- Keeps water and dust out of a flat electronics housing on a robot's fibre reel.
- Back plate: aluminium, 205 × 362 mm, corner radius 31.
- Cover: 195 × 352 mm outside, corner radius 26, with a rim 5 mm wide. It has the same middle as the plate.
- Fixed spacers hold the cover's rim 2.4 mm from the plate.
- Inside, screw heads on the plate come to within 10 mm of the cover's outer line. They must stay free.
- The cover comes off for service, while the seal stays on the plate.
- Mine water, traces of oil, rough handling. Ten a year.

The spacers fix the gap at 2.4 mm, so the sheet's thickness sets the squeeze. Rubber of 3 mm is pressed by 20%, enough to follow a milled rim without bowing the cover. NBR stands oil and water.

The ring is 13 mm wide. It reaches 5 mm outside the cover's outer line and 8 mm inside it. The 5 mm rim therefore always lands on rubber, even if the cover goes on a little askew, and there is enough width to glue the ring to the plate. Going further in would meet the screw heads, which start at 10 mm.

The outside is 205 × 362 mm with corners of 31 mm, the opening 179 × 336 mm with corners of 18. It is cut by laser in one piece from flat sheet, so it has no joint to leak and needs no die.

The outside is flush with the plate. A ring that reached 6 mm outside the cover's outer line would stand 1 mm past the plate's edge all round, where nothing backs it and rough handling can catch it and peel it.

The model, in CadQuery:

```python
"""Housing gasket.

The origin is not the ring's middle: x and z run from the reel's axis, y from the robot's middle.
The ring's middle is at x = 16, z = -10. Its glued face is at y = -127.85, and the cover lies toward -y.
"""

import cadquery as cq

plate_6 = 6.35

reel_mid_y = 31
tie_length = 152.5
reel_near_y = reel_mid_y - tie_length
cover_size = (195, 352)
cover_centre = (16, -10)
cover_r = 26
gasket_thick = 3


def side_plane(y):
    """A workplane of x and z at y, centred on the cover; it is extruded toward -y."""
    return cq.Workplane("XZ", origin=(cover_centre[0], y, cover_centre[1]))


def cover_outline(margin):
    width, height = (size + 2 * margin for size in cover_size)
    return cq.Sketch().rect(width, height).vertices().fillet(cover_r + margin)


# Its outside is flush with the plate's edge
gasket = side_plane(reel_near_y - plate_6).placeSketch(cover_outline(5)).extrude(gasket_thick)
gasket = gasket.cut(side_plane(reel_near_y - plate_6).placeSketch(cover_outline(-8)).extrude(gasket_thick))

result = gasket
```
